- Stands on a robot forearm's upper deck. Five rods move up and down in it, and it takes the thrust of the five cord sheaths that they work.
- Datum: forearm axis and deck face; 0° is the palm side.
- Rods: 5.5 mm thick, 29 mm from the axis at 0, ±27 and ±59°. Their tops rise to 24 mm above the deck.
- Each sheath ends above its rod in a ferrule with a 3 mm spigot, on a 6 mm washer. Peak thrust 240 N, downward.
- A wrist post, 22 mm in diameter, passes up the middle. At 33 mm its cone widens to 23.5 mm radius.
- Column screws at ±90°, 29 mm out, must stay reachable. Two 3 mm holes in the deck at ±90°, 22.8 mm out and 2.4 mm deep, are free for locating.
- Wrist links move behind the axis; other sheaths pass outside 33 mm radius.
- 40 a year.

Five slots, five angled reliefs and a hollow roof would be slow to mill, and forty a year don't pay for a mould, so I sinter it in PA12. It is a half frustum, 32.5 mm in radius at the foot and 30 at the top, cut away behind for the wrist links.

The slots are 7 mm wide and 25 mm high, which clears the rods at the top of their travel. The ferrules sit 26.9 mm from the axis, where a 6 mm washer clears the cone's edge by 0.4 mm. At 26.6 mm it would clear it by only 0.1 mm. Sintering doesn't hold that, and a washer caught under the cone would keep the post from seating. At 26.9 mm the washer still lies within the rim, and spreads 240 N over about 19 mm² of nylon, near 13 MPa.

The cone keeps the body from lifting and the sheaths' thrust holds it down, so it needs no screws. It is 32.7 mm high, which leaves a gap of 0.3 mm under the cone. Sintered nylon varies by about that much: with no gap, a tall one would hold the post off the deck. Two 2.8 mm pegs underneath fix its angle, and recesses at ±90° leave the column screws open. A crease under the top band and ribs that taper upward shape the outside.

CAD program (build123d, mm):

```python
"""Rod guide. The grey half frustum on the upper deck, in whose slots the rods run. Behind it the wrist's links stand free."""

from build123d import *

PLAY = 0.2  # round the wrist post
FERRULE_SEAT = 3
UPPER_RING = 29
ROD_STATIONS = (-59, -27, 0, 27, 59)
COLUMN_STATIONS = (-90, 90, 180)
GUIDE_HEIGHT = 32.7  # 0.3 under the post's cone, so that a tall one doesn't lift the post
GUIDE_RADII = (32.5, 30)
GUIDE_SLOT = (7, 25)
GUIDE_EXIT = 26.9  # the ferrules' washers clear the cone's edge by 0.4
STEM = 22
Z = Vector(0, 0, 1)
CUT = Mode.SUBTRACT
BASE = (Align.CENTER, Align.CENTER, Align.MIN)


def peg(d, at, along, length, mode=Mode.ADD):
    with Locations(Plane(at, z_dir=along)):
        Cylinder(d / 2, length, align=BASE, mode=mode)


def hole(d, at, along, depth, lead_in=0):
    peg(d, at, along, depth, CUT)
    if lead_in:
        with Locations(Plane(at, z_dir=along)):
            Cone(d / 2 + lead_in, d / 2, lead_in, align=BASE, mode=CUT)


def outline(*corners):
    """A flat face; a corner is (a, b), or (a, b, radius) where it is rounded."""
    face = Face(Wire.make_polygon([c[:2] for c in corners]))
    for a, b, radius in (c for c in corners if len(c) > 2):
        face = face.fillet_2d(radius, [face.vertices().sort_by_distance((a, b, 0))[0]])
    return face


def disc(radius, a=0, b=0):
    return Face(Wire.make_circle(radius, Plane((a, b, 0))))


def panel(a0, a1, b0, b1, radius=0):
    return outline(*((a, b, radius) if radius else (a, b) for a, b in ((a0, b0), (a1, b0), (a1, b1), (a0, b1))))


def along_x(face, x0, x1, mode=Mode.ADD, at=Location()):
    """Extrudes a face that is drawn in (y, z)."""
    extrude(at * Plane.YZ.offset(x0).location * face, x1 - x0, dir=Plane(at).x_dir, mode=mode)


def along_y(face, y0, y1, mode=Mode.ADD, at=Location()):
    """Extrudes a face that is drawn in (x, z)."""
    extrude(at * Plane.XZ.offset(-y0).location * face, y1 - y0, dir=Plane(at).y_dir, mode=mode)


def along_z(face, z0, z1, mode=Mode.ADD, at=Location()):
    extrude(at * Pos(0, 0, z0) * face, z1 - z0, dir=Plane(at).z_dir, mode=mode)


def turn(*profile, mode=Mode.ADD):
    """Revolves corners (radius, z) about z."""
    revolve(Plane.XZ.location * outline(*profile), Axis.Z, mode=mode)


def point(frame, *xyz):
    return (frame * Pos(*xyz)).position


def station(angle, radius=0, z=0):
    """A place round the forearm, its x pointing outward; 0 degrees is the palm side."""
    return Rot(0, 0, angle - 90) * Pos(radius, 0, z)


(low, high), (width, height) = GUIDE_RADII, GUIDE_SLOT
with BuildPart() as part:
    turn((20.5, 0), (low, 0), (low - 0.3, 12), (high, GUIDE_HEIGHT - 0.6, 0.5), (high - 0.6, GUIDE_HEIGHT), (STEM / 2 + PLAY, GUIDE_HEIGHT), (STEM / 2 + PLAY, GUIDE_HEIGHT - 3), (20.5, GUIDE_HEIGHT - 6))
    for s in ROD_STATIONS:
        along_x(panel(-width / 2, width / 2, -5, height, 1.5), UPPER_RING - 3.6, 40, CUT, station(s))
        hole(FERRULE_SEAT + 0.1, point(station(s), GUIDE_EXIT, 0, GUIDE_HEIGHT), -Z, 4)
        along_y(outline((GUIDE_EXIT - 0.9, height - 1), (UPPER_RING + 0.6, height - 1), (GUIDE_EXIT + 1.2, GUIDE_HEIGHT - 3), (GUIDE_EXIT - 0.9, GUIDE_HEIGHT - 3)), -0.9, 0.9, CUT, station(s))  # for the tendon
    turn((high + 0.1, height + 1.5), (low, height + 0.3), (low, height + 2.3), mode=CUT)  # the crease under its top band
    for a, b in zip(ROD_STATIONS, ROD_STATIONS[1:]):
        for s, side in ((a, 1), (b, -1)):
            along_x(outline((0, -1), (side * (width / 2 + 0.1), -1), (side * (width / 2 + 1.7), height - 2), (0, height - 2)), high - 0.4, 40, CUT, station(s))  # the ribs taper upward
    along_z(panel(-40, 40, 3, 40) - disc(STEM / 2 + 3.5), -1, GUIDE_HEIGHT + 1, CUT)
    for s in COLUMN_STATIONS[:2]:
        along_z(panel(UPPER_RING - 3.9, 45, -3.9, 3.9, 3.5), -1, GUIDE_HEIGHT + 1, CUT, station(s))  # for the column's screw and its key
        peg(2.8, station(s, UPPER_RING - 6.2).position, -Z, 2)  # clocks it on the deck

result = part.part
```
